This housing holds a worm stage in grease inside a wall crawler's leg and closes the leg's bottom. Datum: middle of the level axle.

- Leg walls: 44 mm to each side. Face plates: 94 mm front and back.
- Worm wheel: 104 mm across, 44 mm over its hub.
- Bearing caps, both sides: 108 mm spigots, four M6 at 45 degrees on a 120 mm circle.
- Upright worm, 63 back, 38 across: 47 mm bearing seated 43.4 up; pressed needle bearing 24 x 16, lower end 57 down.
- Worm cover, 78 mm up: M5 at ±34 across, 53 and 73 back.
- On that face, seen from the front: contactor, M4 at ±28 across, 18 forward; resistor, M3 at 20 left, 6.8 back and 20 right, 28.2 back.
- Magnet foot, 62 mm down: M8 at 42 forward and 38 back, pulling 4.2 kN.

Worm thrust is 4.2 kN either way. Spray outside. 120 a year.

Two crossing bores must stay true to each other under 4.2 kN of thrust, so I make the case in one piece, milled from 6061-T6 and anodised. At 120 a year a casting would still need all these seats milled.

The body is 88 mm wide, to fill the space between the leg walls. A 108 mm bore goes right through and takes both cap spigots and the wheel, with 2 mm round its teeth. It is finished from one side, so both caps share one axis. The worm's bore comes from the top in steps: 47 for the ball bearing, 42 for the worm, 24 for the needles. It stops 3.5 mm above the underside, so grease can't leave there.

In front of the wheel the block ends 60 mm from the axle, and only a 10 mm floor runs on to close the leg. Pockets 16 mm deep on both sides save weight and leave 4.5 mm beside the worm's bearing seat.

The model, in build123d:

```python
"""Gear case. Origin on the axle, x along it."""

from math import cos, radians, sin, tan
from build123d import *

SIDES = (-1, 1)                                    # left, right
PITCH = {3: 0.5, 4: 0.7, 5: 0.8, 6: 1, 8: 1.25, 10: 1.5}    # ISO metric coarse
BODY_X = 420
BODY_Y = 102
FACE_T, WALL = 8, 10
IN_Y = BODY_Y - FACE_T
LEG_X = 312
LEG_Z = 66
POCKET_R = 9
TYRE_D = 256
AXLE_Z = TYRE_D / 2
MODULE = 3.15
TEETH = 30
WORM_D = 31.5
GEAR_D = TEETH * MODULE
WORM_Y = (GEAR_D + WORM_D) / 2
WORM_SEAT = 43.4
WORM_BEARING = (20, 47, 20.6)
NEEDLES, NEEDLES_AT = (18, 24, 16), -57                                # HK1816, in which the lower end floats
H7 = 0.02
R6 = 0.04
CASE_U = (BODY_X - LEG_X) / 2 - WALL
CASE_TOP, CASE_FLOOR, CASE_FRONT, CASE_CORNER, CASE_Y, CASE_BORE = 206, 76, -60, 20, IN_Y - 0.1, 108
CASE_OUTLINE = [(-CASE_Y, LEG_Z), (CASE_Y, LEG_Z), (CASE_Y, CASE_TOP), (CASE_FRONT + CASE_CORNER, CASE_TOP), (CASE_FRONT, CASE_TOP - CASE_CORNER),
                (CASE_FRONT, CASE_FLOOR, 11), (-CASE_Y, CASE_FLOOR)]
CASE_WORM_ROOM = (42, NEEDLES_AT + NEEDLES[2] + 1)                     # across, down to
CASE_POCKET, CASE_POCKET_DEEP = [(59, -54, POCKET_R), (87, -54, POCKET_R), (87, 58, POCKET_R), (59, 58, POCKET_R)], 16
CAP_PCD = 120
CAP_THREAD = 12
CAP_SCREWS = [(CAP_PCD / 2 * cos(radians(a)), CAP_PCD / 2 * sin(radians(a))) for a in range(45, 360, 90)]
WORM_COVER_SCREWS = [(a * 34, b * 10) for a in SIDES for b in SIDES]
BOX_THREAD = 12
MAGNET_Y = -2
MIDDLE_MAGNET = (50, 25)
SIDE_MAGNET = (42, 25)
FOOT_RIB, FOOT_RIB_PLAY = 4, 0.5                                         # the rib across the middle of the magnet foot, and its gap to the magnet on each side
MIDDLE_ROW = (FOOT_RIB + MIDDLE_MAGNET[1]) / 2 + FOOT_RIB_PLAY
SIDE_ROW = MIDDLE_ROW + (MIDDLE_MAGNET[1] + SIDE_MAGNET[1]) / 2
YOKE_SCREWS, YOKE_THREAD = [(0, MAGNET_Y + s * SIDE_ROW) for s in SIDES], 12   # their heads lie in wells between the side magnets
CONTACTOR_Y = -18
CONTACTOR_EARS = 28
RESISTOR_Y = 17.5
RESISTOR_SCREWS = [(-20, -10.7), (20, 10.7)]
EAR_THREAD = 6.5
HIGH = (Align.CENTER, Align.CENTER, Align.MAX)


def outline(corners, plane=Plane.XY):
    """A sketch through corners (x, y) or (x, y, radius)."""
    with BuildSketch(plane) as sketch:
        points = [c[:2] for c in corners]
        area = sum(a[0] * b[1] - a[1] * b[0] for a, b in zip(points, points[1:] + points[:1]))
        Polygon(*(points if area > 0 else points[::-1]), align=None)
        for x, y, *radius in corners:
            if radius:
                fillet(sketch.vertices().sort_by_distance((x, y, 0))[0], radius[0])
    return sketch.sketch


def facing(at, way):
    """A place on a face whose outward normal is way."""
    return Plane(at, z_dir=way).location


def level(points, z, way=1):
    return [facing((x, y, z), (0, 0, way)) for x, y in points]


def holes(places, d, depth):
    with Locations(*places):
        Cylinder(d / 2, depth, align=HIGH, mode=Mode.SUBTRACT)


def tapped(places, size, depth):
    """Blind threads, with their core holes two pitches deeper."""
    holes(places, size - PITCH[size], depth + 2 * PITCH[size])
    holes(places, size, depth)


def lead_in(places, d, size=0.5, angle=90):
    with Locations(*places):
        Cone(d / 2 - size, d / 2 + size, 2 * size / tan(radians(angle / 2)), align=HIGH, mode=Mode.SUBTRACT)


top, under = CASE_TOP - AXLE_Z, LEG_Z - AXLE_Z
with BuildPart() as part:
    extrude(outline([(y, z - AXLE_Z, *r) for y, z, *r in CASE_OUTLINE], Plane.YZ), CASE_U, both=True)
    for s in SIDES:
        mouth = [facing((s * CASE_U, 0, 0), (s, 0, 0))]
        holes(mouth, CASE_BORE, CASE_U)
        lead_in(mouth, CASE_BORE)
        tapped([facing((s * CASE_U, y, z), (s, 0, 0)) for y, z in CAP_SCREWS], 6, CAP_THREAD)
        extrude(outline(CASE_POCKET, Plane.YZ.offset(s * CASE_U)), -s * CASE_POCKET_DEEP, mode=Mode.SUBTRACT)
    worm = level([(0, WORM_Y)], top)
    for d, floor in ((WORM_BEARING[1] + H7, WORM_SEAT), CASE_WORM_ROOM, (NEEDLES[1] - R6, NEEDLES_AT), (NEEDLES[1] - 0.25, NEEDLES_AT - 1.5)):
        holes(worm, d, top - floor)
    lead_in(worm, WORM_BEARING[1] + H7, 1)
    tapped(level([(x, WORM_Y + y) for x, y in WORM_COVER_SCREWS], top), 5, BOX_THREAD + 2)
    tapped(level([(s * CONTACTOR_EARS, CONTACTOR_Y) for s in SIDES], top), 4, EAR_THREAD)
    tapped(level([(x, RESISTOR_Y + y) for x, y in RESISTOR_SCREWS], top), 3, EAR_THREAD)
    tapped(level(YOKE_SCREWS, under, -1), 8, YOKE_THREAD)

result = part.part
```
